At the tip of a homogenizer's larger probe, this part spins at up to 22,000 rpm inside a fixed stator, draws the sample in from below and shears it at the stator's slots, with at least 15 m/s at its rim from 20,000 rpm. Heights count from the stator's lower rim, which may stand on the beaker's glass floor: the chamber is 15 mm across, its eight slots are 2 mm wide and reach up to 6 mm, the plastic bush above ends at 11.7 mm, and the drive shaft offers a 4.88 mm journal, a shoulder at 9.6 mm and below it an M4 stud 5.5 mm long. The motor gives 0.08 N·m, turning clockwise seen from above; users take the part off with simple keys and autoclave it at 121 °C, and 3,000 are made a year.

15 m/s at 20,000 rpm needs 15 / (π × 333) = 14.3 mm of diameter. The rotor has 14.4 mm, which leaves a 0.3 mm gap in the chamber and gives π × 0.0144 × 367 = 16.6 m/s at full speed.

It touches the sample and goes into the autoclave, so it is 316 stainless, turned from bar, with the slots milled.

Four teeth, 4 mm long and 1.7 mm thick, run wholly within the height of the stator's slots. At full speed each, at 0.41 g, pulls outward with 0.00041 × 2,304² × 0.006 = 13 N, which bends its root with 13 × 2 / (7.6 × 1.7² / 6) = 7 MPa. The 2.4 mm slots between them also take a flat key for unscrewing.

A thread centres poorly, so a 4.9 mm bore, 1.5 mm deep, sits on the journal and holds the rotor within 0.01 mm of the axis. The M4 thread is right-handed, so drag tightens it against the shoulder.

At 10.5 mm long, the rotor stays 0.6 mm clear of the bush and ends 0.6 mm above the stator's rim, off the glass.

The part in build123d (millimetres):

```python
"""Large rotor. z points up from its top face, which runs 11.1 mm above the stator's lower rim."""

from build123d import *

LARGE = {"d": 18, "shank": 24, "overflow": 7, "overflow_down": 40, "thread": 12, "chamber": 15, "slots": 8}
ROTOR_GAP = 0.3
ROTOR_L = 10.5
ROTOR_THREAD = 4
PILOT_BORE, PILOT_L = 4.9, 1.5  # the journal's end centres the rotor
TOOTH_L = 4
TOOTH_T = 1.7
ROTOR_SLOT = 2.4
DOWN = (Align.CENTER, Align.CENTER, Align.MAX)
size = LARGE

r = size["chamber"] / 2 - ROTOR_GAP
with BuildPart() as rotor:
    Cylinder(r, ROTOR_L, align=DOWN)
    CounterBoreHole(ROTOR_THREAD / 2, PILOT_BORE / 2, PILOT_L)
    with BuildSketch(Plane.XY.offset(-ROTOR_L)):  # four teeth; the slots also take a flat key
        Circle(r - TOOTH_T)
        Rectangle(3 * r, ROTOR_SLOT)
        Rectangle(ROTOR_SLOT, 3 * r)
    extrude(amount=TOOTH_L, mode=Mode.SUBTRACT)

result = rotor.part
```
